Design the right hand of a robot waitress: palm up, fingers spread under a tray, thumb outward. It joins the tray to the arm's steel core. The datum is the tray's flat underside at the axis of a round boss, 24 mm in diameter, that hangs 12 mm down from it and takes an M5 screw from below.

The core is a 20 mm square tube. It comes from behind, rising at 20 degrees, and ends 26 mm behind the boss's axis with its centre 26 mm below the tray. The arm's skin, 2.5 mm thick, ends 85 mm behind the boss; it is 48 mm wide and about 50 high, centred 44 mm below the tray. If guests unload one side first, this hand may carry the whole 98 N. 200 a year, in warm dining rooms, wiped daily.

A palm with five fingers has undercuts on every side, and 200 a year don't justify a mould with slides. I print it in PETG and paint it. The top is cut flat at the tray's underside, so palm and fingertips support the tray, and this face can lie on the print bed.

The core slides into a 20.4 mm square socket, which leaves 0.2 mm a side for adhesive. About 63 mm of the tube lies beyond the wrist. From its middle to the boss is 56 mm, so the full load gives 98 × 0.056 = 5.5 N m, spread along that length.

The boss drops into a 24.3 mm pocket, 12 mm deep, which takes sideways knocks off the screw. A 10 mm counterbore from below hides the screw's head and leaves 21 mm of palm under the boss. A spigot behind the wrist, about 12 mm long, centres the arm's skin.

The part in build123d (millimetres):

```python
"""Right hand. x runs toward the fingertips and z up; the datum, the tray's underside at the boss's axis, lies at (292, 0, 962)."""

import math
from build123d import *

BOND = 0.15  # play all round the tray's boss, which is screwed into its pocket, not glued
ARM_WALL = 2.5
WRIST = 207
PALM_ROWS = [  # reach, underside, top, half width
    (207, 892, 943, 24), (228, 900, 954, 27), (250, 906, 967, 33), (274, 910, 975, 38), (298, 918, 977, 41), (318, 929, 976, 41), (334, 942, 972, 37), (341, 951, 966, 28)]
FINGERS = [  # across, reach, height and radius at the knuckle, then at the tip; under the tray
    ((27, 308, 945, 12), (26, 378, 960, 8)), ((9, 310, 942, 12), (8, 388, 960, 8)), ((-10, 309, 943, 12), (-10, 382, 960, 8)),
    ((-27, 306, 947, 11), (-27, 364, 960, 7)), ((15, 250, 940, 15), (52, 304, 958, 9))]
TRAY_Z = 962
CORE = 20
CORE_CORNER = 3
CORE_REACH = 4
FOREARM_Z = 844
FOREARM_RISE = 20
FOREARM_LENGTH = 268
BOSS, BOSS_REACH, PALM_SCREW_Z = (24, 12), 292, 929
CLEAR = {3: 3.4, 4: 4.5, 5: 5.5, 6: 6.6, 8: 9}  # ISO 273, medium
HANG = (Align.CENTER, Align.CENTER, Align.MAX)
CUT = Mode.SUBTRACT


def sin(angle):
    return math.sin(math.radians(angle))


def cos(angle):
    return math.cos(math.radians(angle))


FOREARM = Pos(CORE_REACH + CORE / 2, 0, FOREARM_Z) * Rot(0, -FOREARM_RISE, 0)


def finger(knuckle, tip):
    (v0, u0, z0, r0), (v1, u1, z1, r1) = knuckle, tip
    root, way = Vector(u0, v0, z0), Vector(u1 - u0, v1 - v0, z1 - z0)
    with BuildSketch(Plane.XZ) as half:
        with BuildLine():
            side = Polyline((0, way.length + r1), (0, 0), (r0, 0), (r1, way.length))
            TangentArc(side @ 1, side @ 0, tangent=side % 1)
        make_face()
    return Solid.revolve(half.sketch.face(), 360, Axis.Z).moved(Plane(root, x_dir=way.cross(Vector(0, 1, 0)), z_dir=way).location)


def make_left_hand():
    """Palm up. It is bonded on the forearm's core, and its spigot lies in the wrist."""
    _, low, high, half = PALM_ROWS[0]
    with BuildPart() as hand:
        for reach, z0, z1, width in PALM_ROWS:
            with BuildSketch(Plane.YZ.offset(reach)):
                with Locations((0, (z0 + z1) / 2)):
                    Ellipse(width, (z1 - z0) / 2)
        loft()
        for knuckle, tip in FINGERS:
            add(finger(knuckle, tip))
        split(bisect_by=Plane.XY.offset(TRAY_Z), keep=Keep.BOTTOM)
        with BuildSketch(Plane.YZ.offset(WRIST)):
            with Locations((0, (low + high) / 2)):
                Ellipse(half - ARM_WALL - 0.5, (high - low) / 2 - ARM_WALL - 1)
        extrude(amount=12, dir=(-cos(24), 0, -sin(24)))
        with BuildSketch(Plane(FOREARM * Plane.YZ.location)):
            RectangleRounded(CORE + 0.4, CORE + 0.4, CORE_CORNER)
        extrude(amount=FOREARM_LENGTH, mode=CUT)
        with Locations((BOSS_REACH, 0, TRAY_Z)):
            Cylinder(BOSS[0] / 2 + BOND, BOSS[1], align=HANG, mode=CUT)
            Cylinder(CLEAR[5] / 2, 60, align=HANG, mode=CUT)
        with Locations((BOSS_REACH, 0, PALM_SCREW_Z)):
            Cylinder(5, 30, align=HANG, mode=CUT)
    return hand.part


with BuildPart() as hand:
    add(make_left_hand())
    mirror(about=Plane.XZ, mode=Mode.REPLACE)

result = hand.part
```
